Two taper roller bearings, 15 mm bore, carry a gear box's input shaft. Their inner rings sit on the 15 mm shaft and a nut draws them together; this part stands between them and decides how tightly they run. Taking the first ring's inner face as zero, the second lies at 10.5 mm when the bearings just lose their play. They should be closed by a further 0.02 mm. The widths of bought bearings differ from set to set by more than that. The rings' facing ends are flat from the bore out to about 22 mm, and the cages begin beyond. The shaft turns at 2,000 rpm in grease and its thrust reaches 2.8 kN. One goes into each box, and we build 400 boxes a year.

Length is the one size that matters: 10.5 − 0.02 = 10.48 mm. The nut closes the rings onto the spacer, and the missing 0.02 mm becomes preload.

Because the bearings vary by more than that, one fixed length would leave some sets loose and others tight. The same turned blank is therefore ground on both faces to lengths 0.01 mm apart, and the fitter picks one for each set.

It is C45, turned and parted off, and left soft since nothing rubs on it. The bore is 15.1 mm, so it slides freely on the shaft and cannot hold the rings apart by sticking. The outside is 18.5 mm, well inside the flat part of the rings, so it stays off the cages. The outer edges have 0.3 mm chamfers, which keep burrs from the ground faces.

The model, in FreeCAD:

```python
"""Inner spacer."""

import FreeCAD as App
import Part
from FreeCAD import Vector

TAPER_BORE = 15
TAPER_T = 14.25
TAPER_CONE_B = 13
CUP_SHOULDER_L = 8
PRELOAD = 0.02  # the inner spacer is picked from ground lengths, this much shorter than the gap between the mounted cones
INNER_SPACER_D = 18.5
CONE_GAP = CUP_SHOULDER_L + 2 * (TAPER_T - TAPER_CONE_B)


def corner(section, k):
    """Corner k of a lathe section as points on the XZ plane. A corner is (diameter, z), with its chamfer as a third size."""
    before, here, after = (Vector(section[i % len(section)][0] / 2, 0, section[i % len(section)][1]) for i in (k - 1, k, k + 1))
    if len(section[k]) < 3:
        return [here]
    return [here + (other - here).normalize() * section[k][2] for other in (before, after)]


def turned(section):
    """A lathe section, revolved about z."""
    points = [p for k in range(len(section)) for p in corner(section, k)]
    half = Part.Face(Part.makePolygon(points + points[:1]))
    return half.revolve(Vector(0, 0, 0), Vector(0, 0, 1), 360)


INNER_SPACER_SECTION = [(TAPER_BORE + 0.1, 0), (INNER_SPACER_D, 0, 0.3), (INNER_SPACER_D, CONE_GAP - PRELOAD, 0.3), (TAPER_BORE + 0.1, CONE_GAP - PRELOAD)]

spacer = turned(INNER_SPACER_SECTION)

result = spacer
Part.show(result)
```
